The upper barrel of a microwave cavity is an aluminium cylinder, 720 outside. Wall currents and hot air inside heat it, and water must carry the heat away at four levels. Design the water passage that runs round the barrel at one level; the same piece serves at all four, so 40 are needed a year.

A header block at the back feeds and drains all four in parallel. It ends in two flat faces that point at the barrel's axis, 4.97° to either side of the back. Each face has an 8 mm hole for every level, 369.1 from the axis.

The lowest level lies only 10 above a flange that is 750 across. Ports and fans occupy the wall between the levels.

The water comes at up to 4 bar, a little above 20 °C because it cools other walls first, with a corrosion inhibitor, about 9 l/min for the four together. The joints must stay tight for years, as high voltage and electronics stand in the same cabinet.

I roll a round tube to a hoop and weld it to the barrel and the header. Channels milled into the barrel would need a thicker wall and long covers. The tube is 6063, which welds to the barrel's aluminium and rolls easily: the bend radius is 20 times its diameter.

The tube is 18 outside. With the lowest level 10 above the flange, 20 would already touch it. The wall is 2, which leaves a bore of 14, wider than the header's 8 mm holes. At 4 bar its stress is only 0.4 × 14 / (2 × 2) = 1.4 MPa, so the wall serves the welding, not the pressure.

The middle of the tube runs at a radius of 369.1, in line with the header's holes. That leaves 0.1 to the barrel, so the hoop slips over it and the weld bridges the gap.

The hoop covers 350°. Both ends are cut square and butt on the header's two faces, so the water makes almost a full turn with no joint on the way.

CAD program (OpenSCAD, mm):

```openscad
// Upper hoop.

$fn = 96;

UPPER_R = 360;
UPPER_HOOP_D = 18;
HOOP_WALL = 2;
HEADER_W = 64;

function hoop_radius(r, d) = r + d / 2 + 0.1;

function hoop_gap(r, d) = asin(HEADER_W / 2 / hoop_radius(r, d));

module tube_section(d) {
    difference() {
        circle(d / 2, $fn = 96);
        circle(d / 2 - HOOP_WALL, $fn = 96);
    }
}

module hoop(r, d) {
    middle = hoop_radius(r, d);
    gap = hoop_gap(r, d);

    rotate([0, 0, 90 + gap])
        rotate_extrude(angle = 360 - 2 * gap, $fn = 360)
            translate([middle, 0])
                tube_section(d);
}

hoop(UPPER_R, UPPER_HOOP_D);
```
